The slide-in battery of a small drone is a plastic tray with a lithium cell and a circuit board. This part closes it for good.

Datum: the tray's rim at the middle of its front end; distances are backward from there, z up, mm.

- Tray: 22.8 x 62.4 outside, corner radius 1.5, ABS wall 1.1 with a flat rim. The rim is open for a power socket, 8.2 wide, at the front, and for a charging socket, 8.4 wide, on the right at 10.8.
- Cell: 20 wide, from 18 to 61, top at z 1.4. A 1.2 foam pad on it must be lightly squeezed.
- A wall from 16.8 to 17.8 shields the board from the cell, and its top, at z 1.4, needs backing from the front. From 2 to 7.5 left of the middle it is cut down to z −2 for the cell's leads, which must stay clear.
- Board: top at z −3.5, to be held down at its two pegs, 3.3 back and 8 either side.
- The drone's bay has its ceiling at z 3.5.
- Owners must not be able to open the pack.
- 300,000 a year.

A pack that must stay shut, with an ABS rim to join to, calls for an ultrasonic weld, so the lid is ABS too, injection moulded.

A ridge runs round its rim, 0.5 mm wide at the base and 0.36 mm high. The weld melts it into the tray's flat rim. It is left out over the two socket openings, where there is nothing to weld to.

The top lies at z 3.3, which leaves 0.2 mm under the bay's ceiling. With a 1.1 mm wall the inside is at z 2.2, so the foam is squeezed from 1.2 to 0.8 mm.

Two posts, 2.4 mm across at their ends, reach down to the board over its pegs. A rib stands 0.1 mm ahead of the shield wall and backs its upper edge if the cell is thrown forward.

Two short tongues reach 1.2 mm into the tray with 0.05 mm of side play, and place the lid there for the weld. Both stand near the front, so the lid can still turn about them or slide forward until its wall meets the cell, 0.3 mm away. The welder's nest must therefore reach 1 mm above the tray's rim and hold the lid's outside with 0.05 mm of play all round. The upper edges are chamfered by 0.6 mm.

CAD program (CadQuery, mm):

```python
"""Battery lid, placed as in the drone: x to the right, y forward, z up. The tray's rim at the middle of its front end is at (0, 10, 12.4)."""

import math
import cadquery as cq

WALL = 1.0
DRAFT = 1.0
PIN_DRAFT = 0.6
PLAY = 0.1  # a side, between mouldings that run on each other
CASE_WALL, CASE_HALF, CASE_BACK, CASE_FRONT = 1.1, 11.4, -52.4, 10
CASE_SEAM = 12.4
CASE_TOP = 15.7
CELL_L = 43
CELL_Y = -51
PACK_BOARD, PACK_Z, PACK_T, PACK_PEGS = (10.1, -6.5, 8.7), 8.1, 0.8, [(-8, 6.7), (8, 6.7)]
USB_Y = -0.8
USB_W = 8
CONTACT_W = 8
CELL_STOP_Y = CELL_Y + CELL_L + 0.2
DIRECTOR_W, DIRECTOR_H, DIRECTOR_FLANK = 0.5, 0.36, 32  # the ridge on the lid that the weld melts


def tan(degrees):
    return math.tan(math.radians(degrees))


def drafted(x0, x1, y0, y1, root, tip, draft=DRAFT):
    """The outline at z = root, narrowing toward z = tip."""
    by = abs(tip - root) * tan(draft)
    return (
        cq.Workplane("XY", origin=((x0 + x1) / 2, (y0 + y1) / 2, root))
        .rect(x1 - x0, y1 - y0)
        .workplane(offset=tip - root)
        .rect(x1 - x0 - 2 * by, y1 - y0 - 2 * by)
        .loft(ruled=True)
    )


def rib(x0, x1, y0, y1, root, tip):
    """A rib or pad of these sizes at its tip, which thickens toward its root."""
    return drafted(x0, x1, y0, y1, tip, root, -PIN_DRAFT)


def case_plan(by):
    """The case's outline at the seam, moved inward."""
    plan = (
        cq.Sketch()
        .rect(2 * (CASE_HALF - by), CASE_FRONT - CASE_BACK - 2 * by)
        .vertices()
        .fillet(1.5 - by)
    )
    return cq.Workplane("XY", origin=(0, (CASE_BACK + CASE_FRONT) / 2, CASE_SEAM)).placeSketch(plan)


def tray_notches():
    """Notches in the tray's rim, for the power socket and the charging socket."""
    board_top = PACK_Z + PACK_T
    return [
        rib(-CONTACT_W / 2 - PLAY, CONTACT_W / 2 + PLAY, CASE_FRONT - 1.5, CASE_FRONT + 1, CASE_SEAM + 0.3, board_top - PLAY),
        rib(CASE_HALF - 1.5, CASE_HALF + 1, USB_Y - USB_W / 2 - 0.2, USB_Y + USB_W / 2 + 0.2, CASE_SEAM + 0.3, board_top - 0.5),
    ]


def energy_director():
    """A ridge along the seam, wherever the tray has a rim. The lid stands on it until the weld sinks it into that flat rim."""
    ridge = case_plan((CASE_WALL - DIRECTOR_W) / 2).extrude(-DIRECTOR_H, taper=DIRECTOR_FLANK)
    ridge = ridge.cut(case_plan((CASE_WALL + DIRECTOR_W) / 2).extrude(-DIRECTOR_H, taper=-DIRECTOR_FLANK))
    for notch in tray_notches():
        ridge = ridge.cut(notch)
    return ridge


ceiling, board_from = CASE_TOP - CASE_WALL, PACK_BOARD[1]
lid = (
    case_plan(0)
    .extrude(CASE_TOP - CASE_SEAM, taper=DRAFT)
    .faces(">Z")
    .edges()
    .chamfer(0.6)
    .cut(case_plan(CASE_WALL).extrude(ceiling - CASE_SEAM, taper=DRAFT))
    .union(energy_director())
)

# posts that hold the board down
posts = (
    cq.Workplane("XY", origin=(0, 0, PACK_Z + PACK_T))
    .pushPoints(PACK_PEGS)
    .circle(2.4 / 2)
    .extrude(ceiling - PACK_Z - PACK_T, taper=-PIN_DRAFT)
)
lid = lid.union(posts)

# backs the top of the wall before the cell
lid = lid.union(rib(-1, 7.5, CELL_STOP_Y + WALL + PLAY, CELL_STOP_Y + 2 * WALL + PLAY, ceiling, CASE_SEAM))

# tongues that locate it for the weld
inner = CASE_HALF - CASE_WALL - 0.05
for x0, x1, y0, y1 in (
    (-inner - 0.5, -inner + 1.1, board_from - 1, board_from + 4),
    (inner - 1.1, inner + 0.5, board_from - 1.2, board_from + 1),
):
    lid = lid.union(rib(x0, x1, y0, y1, ceiling, CASE_SEAM))
    lid = lid.union(drafted(max(x0, -inner), min(x1, inner), y0, y1, CASE_SEAM, CASE_SEAM - 1.2, 2 * DRAFT))

result = lid
```
